Three of these levers close round a plastic part in an air gripper; 3,000 are needed a year. Positions are from the pivot axis: "ahead" is toward the tip, "in" toward the gripper's axis, which lies 10.7 mm in.

- It turns on a fixed 3 mm hardened dowel, through 16 degrees.
- It runs in a slot 8.2 mm wide, with its floor 2.8 mm in. The slot ends 10 mm ahead. From 8.5 mm behind the pivot, the floor rises to 1.6 mm out; the deep part ends there with 3 mm corner radii.
- A flat aluminium piston face, centred 15.7 mm behind, pushes outward with up to 79 N, from 1.7 mm in to 2.8 mm out. Its 12 mm bore cuts through the raised floor and forms the slot's rear end.
- A return spring, 4.8 mm across and 16.7 mm long when free, stands 5.25 mm ahead on a seat 8.6 mm in. It should push with 15 to 22 N.
- It must grip diameters of 12 to 25 mm, reach 25 mm past the slot's end, and stop by itself when there is no part.
- Nothing may pass 9.9 mm out.

The profile is flat, so a laser cuts it from 42CrMo4 plate already tempered to 30 HRC, and milling finishes only the faces that work. Nickel plating follows.

The tail ends in a cam of 3 mm radius across the full 7.8 mm width, which keeps the contact pressure on the aluminium near 250 MPa at 79 N. From there the tail thickens toward the pivot, so its bending stress stays about 130 MPa. When open, its inner face lies 1.8 mm out, 0.2 mm above the raised floor.

The tooth crests stand 7 mm in from the pivot and come parallel to the gripper's axis at full swing, on a 7.4 mm circle. There a ledge lies flat on the slot's floor and stops the finger. A notch between ledge and heel lets the heel pass over the slot's end. The spring's seat is sunk to leave a 1 mm floor, which gives the spring 13.2 mm of length when open and 11.7 mm when closed. The pivot hole is reamed to 3.03 mm and chamfered where the dowel enters.

The part in CadQuery (millimetres):

```python
"""Finger, drawn at half swing. Pivot along z, through the origin; x points out, y ahead."""

import math
import cadquery as cq

SLOT_FLOOR_R = 7.9
PIVOT_R = 10.7
POCKET_D = 5.6  # spring pockets in body and finger
SWING = 16  # from open until the toothed faces are parallel
LEAN = SWING / 2
FINGER_W = 7.8
TAIL_L = 17
TAIL_BACK_X = 4.9
TAIL_END_FILLET = 0.3
TAIL_FACE = 1.8  # pivot to the tail's inner face, which lies level, just over the slot's raised floor, when the finger is open
TAIL_ROOT, TAIL_ROOT_FILLET = 5.3, 3  # pivot to the tail's root, along that face
CAM_R = 3  # the tail ends in a round, greased cam that bears on the piston over its whole width: 250 MPa at 7 bar
CAM_OFFSET, CAM_ARM = 1.3, 16.5  # pivot to the cam's centre, square to the tail's face and along it
CAM_FOOT_FILLET = 0.4
HUMP_Y, HUMP_FILLET = 9.8, 5
WAIST_Y, WAIST_FILLET = 17.8, 10
BLADE_BACK_X = 1.5
TIP_Y, TIP_FILLET = 39.9, 0.8
GRIP_OFFSET = 7  # pivot to the tooth crests, square to them
HEEL = 10.6  # pivot to the heel, along the crests
NOTCH_W = 1.8  # between the heel and the stop ledge
NOTCH_OFFSET = 0.9  # pivot to the centre of the notch's root, toward the crests
LEDGE_L = 3.4  # lies flat on the slot's floor at full swing
EYE_R = 2.5
PIVOT_HOLE_D, PIVOT_CHAMFER = 3.03, 0.4  # reamed H7, a greased running fit on the ISO 8734 dowel
SPRING_ARM, SEAT_X = 5.3, 3.9  # centre of the spring seat's floor
TEETH = 22
TOOTH_PITCH = 1.3
TOOTH_DEPTH = 0.45
SIN, COS = (f(math.radians(LEAN)) for f in (math.sin, math.cos))


def on_jaw(inward, along):
    """A point of the finger, given square to its tooth crests and along them."""
    return (along * SIN - inward * COS, along * COS + inward * SIN)


def on_tail(outward, behind):
    """A point of the finger, given square to its tail's inner face and along it."""
    return (outward * COS + behind * SIN, outward * SIN - behind * COS)


JAW_TIP = (TIP_Y - GRIP_OFFSET * SIN) / COS
TOOTH_FIRST = (HEEL + JAW_TIP - (TEETH - 1) * TOOTH_PITCH) / 2
LEDGE_OFFSET = PIVOT_R - SLOT_FLOOR_R
LEDGE_END = HEEL - NOTCH_W
CAM_X, CAM_Y = on_tail(CAM_OFFSET, CAM_ARM)


def on_eye(x, y, turn):
    """Where a line from (x, y) touches the eye, anticlockwise (1) or clockwise (-1) from there."""
    angle = math.atan2(y, x) + turn * math.acos(EYE_R / math.hypot(x, y))
    return (EYE_R * math.cos(angle), EYE_R * math.sin(angle))


def finger_outline(stock=0):
    """The finger's side, without teeth; stock stands on the cam, the tail's face, the tooth crests and the end of the stop ledge."""
    root, ledge = on_tail(TAIL_FACE, TAIL_ROOT), on_jaw(LEDGE_OFFSET, LEDGE_END - LEDGE_L)
    cam = CAM_R + stock
    cam_foot, cam_start = (on_tail(outward - 2 * stock, CAM_ARM - cam) for outward in (TAIL_FACE, CAM_OFFSET))
    cam_end = (CAM_X - math.sqrt(cam**2 - (TAIL_L + CAM_Y) ** 2), -TAIL_L)
    eye_start, eye_end = on_eye(*root, -1), on_eye(*ledge, 1)
    notch_top, notch_bottom = on_jaw(NOTCH_OFFSET, HEEL), on_jaw(NOTCH_OFFSET, LEDGE_END)
    back = {
        (TAIL_BACK_X, -TAIL_L): TAIL_END_FILLET,
        (TAIL_BACK_X, HUMP_Y): HUMP_FILLET,
        (BLADE_BACK_X, WAIST_Y): WAIST_FILLET,
        (BLADE_BACK_X, TIP_Y): TIP_FILLET,
    }
    outline = (
        cq.Workplane("XY")
        .moveTo(*eye_start)
        .lineTo(*root)
        .lineTo(*cam_foot)
        .lineTo(*cam_start)
        .threePointArc(on_tail(CAM_OFFSET - cam, CAM_ARM), cam_end)
    )
    for point in (*back, on_jaw(GRIP_OFFSET + stock, JAW_TIP), on_jaw(GRIP_OFFSET + stock, HEEL), notch_top):
        outline = outline.lineTo(*point)
    outline = (
        outline.threePointArc(on_jaw(NOTCH_OFFSET - NOTCH_W / 2, HEEL - NOTCH_W / 2), notch_bottom)
        .lineTo(*on_jaw(LEDGE_OFFSET + stock, LEDGE_END))
        .lineTo(*ledge)
        .lineTo(*eye_end)
        .radiusArc(eye_start, -EYE_R)
        .wire()
    )
    side = cq.Sketch().face(outline.val())
    for corner, radius in {root: TAIL_ROOT_FILLET, cam_foot: CAM_FOOT_FILLET, **back}.items():
        side = side.reset().vertices(cq.selectors.NearestToPointSelector((*corner, 0))).fillet(radius)
    return side.reset()


finger = cq.Workplane("XY").placeSketch(finger_outline()).extrude(FINGER_W / 2, both=True)

# teeth
gaps = [on_jaw(GRIP_OFFSET + TOOTH_DEPTH, TOOTH_FIRST - 2 * TOOTH_DEPTH)]
for k in range(TEETH):
    along = TOOTH_FIRST + k * TOOTH_PITCH
    gaps.append(on_jaw(GRIP_OFFSET - TOOTH_DEPTH, along))
    if k < TEETH - 1:
        gaps.append(on_jaw(GRIP_OFFSET - TOOTH_DEPTH + TOOTH_PITCH / 2, along + TOOTH_PITCH / 2))
gaps.append(on_jaw(GRIP_OFFSET + TOOTH_DEPTH, along + 2 * TOOTH_DEPTH))
finger = finger.cut(cq.Workplane("XY").polyline(gaps).close().extrude(FINGER_W, both=True))

# spring seat
finger = finger.cut(
    cq.Workplane("YZ", origin=(SEAT_X, SPRING_ARM, 0)).circle(POCKET_D / 2).extrude(-SEAT_X - LEDGE_OFFSET)
)

# pivot hole, chamfered on the side that the pin enters
finger = (
    finger.copyWorkplane(cq.Workplane("YX", origin=(0, 0, -FINGER_W / 2)))
    .pushPoints([(0, 0)])
    .cskHole(PIVOT_HOLE_D, PIVOT_HOLE_D + 2 * PIVOT_CHAMFER, 90)
)

result = finger
```
